This part carries a servo motor beside a ball-screw slide and lets the fitter tension the toothed belt between them. Datum: the screw axis on the bearing block's end face.

- Block: four M4 threads, 8 deep, at ±15 along the line of shafts and ±25 across it. A round bearing ring, 41.95 in diameter, stands 4.6 proud about the axis; a locknut and the shaft continue beyond it.
- Motor: axis at 79.5, adjustable 1 mm either way. Flange 60 square, pilot 50, four M4 screws on a 70 circle, reaching 5.5 past the flange. It sits on the block's side.
- Belt cover on the far side: four M4 screws, 24.75 beyond each shaft and 24.75 to each side, reaching in 5 mm.
- Pulleys start 13 mm from the block's face.

The belt pulls the shafts together with up to 360 N. Dry workshop; 400 a year.

The motor must slide toward and away from the screw without turning, then stay put under 360 N. I mill the part from 6061-T6 plate and anodise it.

It is 12 mm thick, which leaves 1 mm to the pulleys. A 42.05 mm wide slot fits the bearing ring and guides the plate, with 2 mm between its end centres for the adjustment. Four 4.5 mm slots run the same way. The round ring stops the plate from shifting sideways, but not from turning about it: with 0.25 mm of play to each side of the screws, 15 mm from the axis, the plate can still turn 0.25 / 15 = 0.017 rad, about 1° each way, or 1.3 mm at the motor. The shafts stay parallel, but the fitter must square the plate before tightening: the block's top edge also lies 30.5 mm from the axis, so a straightedge laid across both does it. The four slots' screw seats lie 7 mm up, so M4 × 14 screws put 7 mm into the block. At about 3 kN each and a friction of 0.15, they hold 4 × 3,000 × 0.15 = 1,800 N.

The motor's pilot bore goes right through. Two cover screws fall in line with two motor screws, so they share through threads: 5.5 mm from one side and 5 from the other leaves 1.5 between their tips. Only two more cover threads are needed. The outline, 141.5 × 61 mm, covers the motor flange and all the screws.

CAD program (build123d, mm):

```python
"""X belt plate. Lies on its motor side. It carries the motor, and slides on the bearing ring to tension the belt."""

import functools
import math
from types import SimpleNamespace as Sizes
from build123d import *

PITCH = {2.5: 0.45, 3: 0.5, 4: 0.7, 5: 0.8, 6: 1}
CLEARANCE = {2.5: 2.9, 3: 3.4, 4: 4.5, 5: 5.5, 6: 6.6}
COUNTERBORE = {2.5: 5, 3: 6, 4: 7.5, 5: 9.5}
LEAD_IN = 0.4
LARGE = Sizes(
    name="Large", journal=10, fixed=26, fixed_width=8, fixed_inner=15, fixed_name="7000 A 2RS 10x26x8", shoulder=13,
    idle=8, floating=19, floating_width=6, floating_inner=11, floating_name="698-2RS 8x19x6", idle_shoulder=10.5,
    clip=6, clip_d=12, ring=42, ring_t=4, ring_bore=20, ring_circle=17, ring_screw=3, ring_screw_length=10,
    spacer=14, spacer_length=4.5, locknut_flats=16, locknut_t=8, stub=8, stub_at=13.5, buffer=28, buffer_bore=22, buffer_length=20,
    return_screw=3, return_screw_length=14)
MOTOR_400 = Sizes(
    side=60, corner=5, length=101, flange=6.5, pilot=50, circle=70, screw=4, screw_length=12, shaft=14, shaft_length=30,
    relief=5.5, relief_edge=2.5, relief_to=72, body=72, seams=(9, 72), boss=(57, 48), cap_screw=(16.5, 25.8), cap_head=(6, 3),
    nose=35, nose_out=40, outlet=(39, 68), outlet_out=46, notch=18.5)
BELT = Sizes(pitch=3, cord=0.38, back=1.2, tooth=1.74, groove=2, sunk=0.3, mouth=2.5, mouth_out=0.45, travel=1)
PULLEY_FLANGE = 1
X_DRIVE = Sizes(
    centres=79.5, side=1, end=31, wide=61, head=61, head_length=0, plate=12, plate_holes=(15, 25), plate_screw_length=14,
    cover=30, wall=2, notch_floor=16.5, notch=4.6, lid_screw=4, lid_screw_length=8, lid_floor=3,
    teeth=44, belt=9, hub=30, hub_length=7, seat=32, set_screw=4, key=14)  # teeth, belt, hub and key
Y_DRIVE = Sizes(
    centres=60, side=-1, end=23, wide=48, head=51, head_length=44, plate=10, plate_holes=(11, 18.5), plate_screw_length=12,
    cover=22, wall=1.8, notch_floor=13.5, notch=3.6, lid_screw=2.5, lid_screw_length=8, lid_floor=2.5,
    teeth=24, belt=6, hub=20, hub_length=6, seat=15, set_screw=3, key=10)  # teeth, belt, hub and key
X_DRIVE.lid_holes = (MOTOR_400.circle / math.sqrt(8),) * 2  # in line with the motor's screws
Y_DRIVE.lid_holes = (19, 20)
PLATE_SCREW = 4
X = Sizes(
    name="X", rank=0, kit=LARGE, kit_rank=0, motor=MOTOR_400, drive=X_DRIVE, length=590, stroke=400, lead=10, carriage_at=286,
    width=82, shoulder=37, waist=55, head=57, height=63.5, flute=(10, 23.5), strip=48, axis=43,
    mount_y=34, mount_x=tuple(range(65, 590, 100)), mount_d=5.5, end_y=33.5, end_z=(7.5, 30), end_screw=4, end_screw_length=16,
    side_z=44.5, clamp_y=15, cap=14, cap_chamfer=2, block=12, block_width=62, block_top=73.5,
    table=78, table_holes=(37.5, 32.5), table_screw=6, table_dowel=5, pad_y=(26, 38.1), pads=(8, 30, 45),
    cover=(46.5, 40), nose=(67, 35), nose_top=72, cover_step=2, cover_wall=1.5, cover_holes=(19, 32), nipple_x=9, tab=(-15, 3), mouth=2)
for d in (X_DRIVE, Y_DRIVE):
    d.pitch_radius = d.teeth * BELT.pitch / (2 * math.pi)
    d.tip_radius = d.pitch_radius - BELT.cord
    d.face = d.belt + 1
    d.pulley_length = 2 * PULLEY_FLANGE + d.face + d.hub_length
    d.set_z = d.pulley_length - d.hub_length + d.set_screw / 2 + 0.3
X.base = Location()
UP = (0, 0, 1)
SIDES = (-1, 1)


def holes(kind, d, depth, way, places, through=False, counterbore=None, mouth=0):
    """A pattern of "drill", "tap", "ream" or "bore" holes that run along way. counterbore: (d, depth); mouth: diameter of the countersink."""
    if kind in ("ream", "bore") and not mouth:
        mouth = d + 2 * LEAD_IN
    return Sizes(kind=kind, d=d, depth=depth, way=way, places=list(places), through=through, counterbore=counterbore, mouth=mouth)


def drilled_depth(pattern):
    """Blind threads and reamed holes are drilled deeper than they are finished."""
    if pattern.through or pattern.kind in ("drill", "bore"):
        return pattern.depth
    return pattern.depth + (2 * PITCH[pattern.d] if pattern.kind == "tap" else 0.7)


def core_size(pattern):
    """The drill that goes first."""
    if pattern.kind == "tap":
        return round((pattern.d - PITCH[pattern.d]) * 20) / 20
    return round((pattern.d - 0.2) * 20) / 20 if pattern.kind == "ream" else pattern.d


@functools.cache
def turned(*outline):
    """A solid of revolution about z from (radius, z) corners."""
    with BuildPart() as body:
        with BuildSketch(Plane.XZ):
            Polygon(*outline, align=None)
        revolve(axis=Axis.Z)
    return body.part


def hole_shape(pattern):
    r, depth = pattern.d / 2, pattern.depth
    if pattern.counterbore:
        wide, deep = pattern.counterbore
        outline = [(wide / 2, 0), (wide / 2, -deep), (r, -deep)]
    elif pattern.mouth:
        outline = [(pattern.mouth / 2, 0), (r, r - pattern.mouth / 2)]
    else:
        outline = [(r, 0)]
    outline.append((r, -depth))
    if drilled_depth(pattern) > depth:
        outline += [(core_size(pattern) / 2, -depth), (core_size(pattern) / 2, -drilled_depth(pattern))]
    return turned((0, 0), *outline, (0, -drilled_depth(pattern)))


def cut_holes(patterns):
    """Cuts the patterns out of the part that is being built."""
    for pattern in patterns:
        shape = hole_shape(pattern)
        with Locations(*[Plane(place, z_dir=-Vector(pattern.way)) for place in pattern.places]):
            add(shape, mode=Mode.SUBTRACT)


def corners(u, v):
    return [(su * u, sv * v) for su in SIDES for sv in SIDES]


def near(shapes, points):
    """The vertices at these corners of a sketch."""
    return [v for v in shapes if any(math.dist((v.X, v.Y), p) < 1e-4 for p in points)]


def drive_points(d, along, off):
    """Four places: off to both sides, and along beyond each shaft. The screw's axis is the origin."""
    return [(d.side * y, s * off) for y in (-along, d.centres + along) for s in SIDES]


def motor_points(motor):
    return corners(motor.circle / math.sqrt(8), motor.circle / math.sqrt(8))


def belt_plate_outline(d):
    far, half = d.centres + d.end, d.wide / 2
    edge = [(-d.end, half), (far, half)]
    if d.head_length:
        edge = [(-d.end, half), (far - d.head_length, half), (far - d.head_length, d.head / 2), (far, d.head / 2)]
    with BuildSketch() as outline:
        Polygon(*[(d.side * y, z) for y, z in edge], *[(d.side * y, -z) for y, z in reversed(edge)], align=None)
        if d.head_length:
            fillet(near(outline.vertices(), [(d.side * edge[1][0], s * half) for s in SIDES]), 1.49)
        else:
            chamfer(outline.vertices(), 1)
    return outline.sketch


def belt_plate_holes(m):
    d, motor = m.drive, m.motor
    shaft, lid = d.side * d.centres, drive_points(d, *d.lid_holes)
    flange = [(shaft + y, z) for y, z in motor_points(motor)]
    lid = [p for p in lid if all(math.dist(p, q) > 0.1 for q in flange)]
    return [holes("bore", motor.pilot, d.plate, UP, [(shaft, 0, 0)], True),
            holes("tap", motor.screw, d.plate, UP, [(*p, 0) for p in flange], True),
            holes("tap", d.lid_screw, d.plate, UP, [(*p, 0) for p in lid], True)]


def plate_screw_seat(d):
    return d.plate_screw_length - 7


m = X

d, outline = m.drive, belt_plate_outline(m.drive)
with BuildPart() as plate:
    extrude(outline, amount=d.plate, dir=UP)
    with BuildSketch():
        SlotCenterToCenter(2 * BELT.travel, m.kit.ring + 0.05)
        with Locations(*corners(*d.plate_holes)):
            SlotCenterToCenter(2 * BELT.travel, CLEARANCE[PLATE_SCREW])
    extrude(amount=d.plate, mode=Mode.SUBTRACT)
    with BuildSketch(Plane.XY.offset(plate_screw_seat(d))):
        with Locations(*corners(*d.plate_holes)):
            SlotCenterToCenter(2 * BELT.travel, COUNTERBORE[PLATE_SCREW])
    extrude(amount=d.plate, mode=Mode.SUBTRACT)
    cut_holes(belt_plate_holes(m))

result = plate.part
```
